A hundred of these sheets form the 50 mm stator core of a 1.5 kW servo motor, so 200,000 are needed a year. All positions are from the motor's axis.

- Rotor: 72 mm across, eight magnet poles; air gap 1 mm.
- Field frequency: 200 Hz at 3,000 rpm, 267 Hz at most.
- Winding: twelve separate coils, each round its own tooth. They are wound in place by a needle 2.6 wide that passes through the slot's mouth.
- Housing: an aluminium frame with a 122.0 bore is heated and shrunk on. The stack must stay gripped at 105 °C, when the frame has outgrown it by 0.12 mm.
- A 3 mm pin, 57.8 above the axis, sets the angle of the stack.
- The sheets have to be joined into one stack before winding, with nothing standing proud of the outside.

Alternating flux calls for thin electrical steel. A hundred sheets in 50 mm means 0.5 mm, so I take M400-50A and stamp it in a progressive die, which 200,000 a year justifies.

The bore is 74 for the 1 mm gap. The outside is 122.2, so 0.2 of shrink fit leaves 0.08 when hot. Twelve teeth are 10 wide. Each half of the yoke carries half a tooth's flux, and at its thinnest, behind the middle of a slot, it is 5.2.

The slot mouths are 3.4 wide, which leaves the needle 0.4 at each side. The slots' sides run parallel to the teeth, to suit straight coils.

Six grooves of 1.2 radius in the rim take the weld seams below the surface. They lie behind teeth, where the yoke is thicker. The pin's hole, 4 mm, is also behind a tooth and leaves the pin some play.

The model, in build123d:

```python
"""Stator lamination."""

import math
from build123d import *

STACK_PIN_R = 57.8
STACK_PIN_HOLE = 4
STATOR_D = 122
STATOR_BORE = 74
SHEET_T = 0.5
SHRINK = 0.2  # on the stack, 0.14 at the worst sizes; the frame, put on at 160 C, outgrows it by 0.12 when it runs at 105 C
TEETH, TOOTH_W, TOOTH_TIP_AT, YOKE_AT, SLOT_MOUTH, WELD_GROOVE_R = 12, 10, 39, 54, 3.4, 1.2
SLOT_SLOPE = math.tan(math.pi / TEETH)


def slot_corners():
    """One slot, about +x, from inside the bore round to inside the bore."""
    half = math.pi / TEETH
    beside_tooth = [(TOOTH_TIP_AT, TOOTH_TIP_AT * SLOT_SLOPE - SLOT_MOUTH / 2 / math.cos(half)), (TOOTH_TIP_AT, TOOTH_W / 2), (YOKE_AT, TOOTH_W / 2)]
    side = [(STATOR_BORE / 2 - 1, -SLOT_MOUTH / 2)] + [(u * math.cos(half) + v * math.sin(half), v * math.cos(half) - u * math.sin(half)) for u, v in beside_tooth]
    return side + [(YOKE_AT / math.cos(half), 0)] + [(x, -y) for x, y in side[::-1]]


with BuildPart() as lamination:
    with BuildSketch():
        Circle((STATOR_D + SHRINK) / 2)
        Circle(STATOR_BORE / 2, mode=Mode.SUBTRACT)
        with PolarLocations(0, TEETH, 180 / TEETH):
            Polygon(*slot_corners(), align=None, mode=Mode.SUBTRACT)
        with PolarLocations(STATOR_D / 2, TEETH // 2):
            Circle(WELD_GROOVE_R, mode=Mode.SUBTRACT)
        with Locations((0, STACK_PIN_R)):
            Circle(STACK_PIN_HOLE / 2, mode=Mode.SUBTRACT)
    extrude(amount=SHEET_T)

result = lamination.part
```
